- Joins a welding torch's bracket to a robot's tool flange. Datum: the flange's face and axis; angles are seen in one sense.
- Flange: 76 mm across, 44 bore, six M4 threads 8 deep on a 56 circle from 0°, and a 6 mm dowel on that circle at 90°, standing out 7.
- Bracket ring: 76 across. M5 screws at radius 30, at 30°, 140°, 220° and 330°; 4 mm dowels at radius 32, at 160° and 270°.
- A 26 mm torch cable moves about in the middle and needs 38.
- At most 20 mm from flange to bracket, as it lengthens the tool.
- 20 N m of twist and 34 of bending at peak.
- The torch must return to its place after refitting.
- 400 a year.

Two screw patterns have to share one ring, and both are driven from the bracket's side. The M4 screws go in first, their heads sunk in 8 mm pockets 7 deep, and the bracket then covers them. 10 mm of metal stays under the heads, so an M4 × 16 has 6 mm in the flange.

The M5 threads are 10 deep, and their drill runs to about 13. A 17 mm ring leaves 4 mm behind them and stays within the 20.

A spigot, 3 high and 0.04 under the flange's 44, centres the ring, and the reamed dowel holes fix its angle. Friction does the holding: six M4 at 5 kN and 0.12 give 100 N m at 28 mm, against 20.

Everything round is turned from 6061 tube, and anodising protects it.

The part in build123d (millimetres):

```python
"""Torch adapter."""

import math
from typing import NamedTuple
from build123d import *

FLANGE_DROP = 100  # wrist centre to the tool flange
UP = (0, 0, 1)
DOWN = (0, 0, -1)
LEAD_IN = 0.5  # chamfer on bores and spigots
PILOT_PLAY = 0.04  # on the diameter of a pilot, taken off the spigot
PITCHES = {3: 0.5, 4: 0.7, 5: 0.8, 6: 1.0, 8: 1.25, 10: 1.5, 12: 1.75}  # ISO 261 coarse
CLEARANCE = {3: 3.4, 4: 4.5, 5: 5.5, 6: 6.6, 8: 9, 10: 11, 12: 13.5}  # ISO 273 medium


class Holes(NamedTuple):
    """A pattern of like holes: their mouths, the way out of the metal, and "drill", "flat", "ream" or "tap"."""
    at: list
    out: tuple
    d: float
    depth: float
    kind: str = "drill"
    through: bool = True
    fine: float = 0

    @property
    def pitch(self):
        return self.fine or PITCHES.get(self.d, 0)

    def mate(self, grip):
        """The clearance holes of a piece, grip thick, that is screwed on here."""
        return Holes([Vector(p) + Vector(self.out) * grip for p in self.at], self.out, CLEARANCE[self.d], grip)

    def moved(self, place):
        return self._replace(at=[(place * Pos(p)).position for p in self.at], out=tuple(Plane(place * Plane((0, 0, 0), z_dir=self.out).location).z_dir))

    def seats(self, grip=0):
        """Where the screws' heads bear."""
        return [Plane(Vector(p) + Vector(self.out) * grip, z_dir=self.out).location for p in self.at]

    def threads(self):
        return [{"male": False, "d": self.d, "pitch": self.pitch, "from": tuple(Vector(p)), "to": tuple(Vector(p) - Vector(self.out) * self.depth)} for p in self.at]


def tapped(at, out, size, depth, through=False, fine=0):
    return Holes(at, out, size, depth, "tap", through, fine)


def polar(radius, angle):
    return radius * math.cos(math.radians(angle)), radius * math.sin(math.radians(angle))


def ring(place, pcd, count, start=0, z=0):
    """Points on a bolt circle about the z axis of place."""
    return [(place * Pos(*polar(pcd / 2, start + 360 * k / count), z)).position for k in range(count)]


HERE = Location()
FLANGE_D = 76
FLANGE_BORE = 44
TOOL_THREADS = tapped(ring(HERE, 56, 6, 0, -FLANGE_DROP), DOWN, 4, 8)  # hollow-wrist flange: 6 x M4 on 56, bore 44
TOOL_DOWEL = Holes([(0, 28, -FLANGE_DROP)], DOWN, 6, 8, "ream", False)  # 6 H7
ADAPTER_T = 17
TORCH_PASSAGE = 38
BRACKET_THREADS = tapped([(*polar(30, a), -ADAPTER_T) for a in (30, 140, 220, 330)], DOWN, 5, 10)
BRACKET_DOWELS = Holes([(*polar(32, a), -ADAPTER_T) for a in (160, 270)], DOWN, 4, 6.5, "ream", False)  # 4 H7


def outline(corners, inset=0.0):
    """A closed wire through corners (x, y, radius), listed anticlockwise and moved inward by inset."""
    points, spans = [Vector(*c[:2]) for c in corners], []
    for k, corner in enumerate(corners):
        a, b = (points[k] - points[k - 1]).normalized(), (points[(k + 1) % len(points)] - points[k]).normalized()
        turn = math.atan2(a.cross(b).Z, a.dot(b))
        inward = Vector(-a.Y - b.Y, a.X + b.X).normalized()
        p = points[k] + inward * (inset / math.cos(turn / 2))
        radius = max(corner[2] - math.copysign(1, turn) * inset, 1) if len(corner) > 2 and corner[2] else 0
        run, sag = radius * math.tan(abs(turn) / 2), radius / math.cos(turn / 2) - radius
        spans.append((p - a * run, p + inward * math.copysign(sag, turn), p + b * run) if radius else (p,))
    edges = []
    for span, following in zip(spans, spans[1:] + spans[:1]):
        edges += [Edge.make_three_point_arc(*span)] if len(span) > 1 else []
        edges.append(Edge.make_line(span[-1], following[0]))
    return Wire(edges)


def anticlockwise(corners):
    area = sum(a[0] * b[1] - b[0] * a[1] for a, b in zip(corners, corners[1:] + corners[:1]))
    return corners if area > 0 else corners[::-1]


def sketch(corners, plane=Plane.XY, height=0.0, inset=0.0):
    return plane.offset(height) * Face(outline(anticlockwise(corners), inset))


def turned(profile, place=HERE):
    """A solid of revolution from a profile of (radius, height, corner radius) about the z axis of place."""
    return Solid.revolve(sketch(profile, Plane.XZ), 360, Axis.Z).moved(place)


def broken(profile, size=LEAD_IN):
    """A turned profile with a chamfer on each square outside corner."""
    profile, out = anticlockwise(profile), []
    for k, corner in enumerate(profile):
        p = Vector(*corner[:2])
        a, b = p - Vector(*profile[k - 1][:2]), Vector(*profile[(k + 1) % len(profile)][:2]) - p
        cut = min(size, 0.4 * a.length, 0.4 * b.length)
        square = len(corner) == 2 and p.X > 0 and a.normalized().cross(b.normalized()).Z > 0.95
        out += [tuple(p - a.normalized() * cut)[:2], tuple(p + b.normalized() * cut)[:2]] if square else [corner]
    return out


def drill_depth(holes):
    """How deep the full diameter of the drill goes."""
    extra = {"tap": 2.5 * holes.pitch, "ream": 1}.get(holes.kind, 0)
    return holes.depth + (1 if holes.through else extra)


def drilled(*patterns):
    """The metal that patterns of holes take away; threads stand at their major diameter."""
    cutters = []
    for h in patterns:
        r, deep = h.d / 2, drill_depth(h)
        core = r - {"tap": h.pitch / 2, "ream": 0.1}.get(h.kind, 0)
        if h.through or h.kind == "flat":
            floor = [(r, -h.depth - 0.01 * h.through), (0, -h.depth - 0.01 * h.through)]
        else:
            floor = [(r, -h.depth), (core, -h.depth)] * (core < r) + [(core, -deep), (0, -deep - core * math.tan(math.radians(20)))]
        cutter = turned([(0, 0), (r, 0), *floor])
        cutters += [cutter.moved(seat) for seat in h.seats()]
    return cutters


def spot_faces(holes, d, depth):
    """Flat-bottomed counterbores over a pattern."""
    return Holes([Vector(p) + Vector(holes.out) * depth for p in holes.at], holes.out, d, depth, "flat", False)


ADAPTER_GRIP = 10
ADAPTER = broken([(TORCH_PASSAGE / 2, -ADAPTER_T), (FLANGE_D / 2, -ADAPTER_T), (FLANGE_D / 2, 0), ((FLANGE_BORE - PILOT_PLAY) / 2, 0), ((FLANGE_BORE - PILOT_PLAY) / 2, 3), (TORCH_PASSAGE / 2, 3)])
ADAPTER_HOLES = TOOL_THREADS.mate(ADAPTER_GRIP).moved(Pos(0, 0, FLANGE_DROP))
ADAPTER_POCKETS = spot_faces(ADAPTER_HOLES, 8, ADAPTER_T - ADAPTER_GRIP)
ADAPTER_DOWEL = TOOL_DOWEL.moved(Pos(0, 0, FLANGE_DROP))._replace(out=UP)

with BuildPart() as adapter:
    add(turned(ADAPTER))
    add(drilled(ADAPTER_POCKETS), mode=Mode.SUBTRACT)
    add(drilled(ADAPTER_HOLES, ADAPTER_DOWEL, BRACKET_THREADS, BRACKET_DOWELS), mode=Mode.SUBTRACT)

result = adapter.part
```
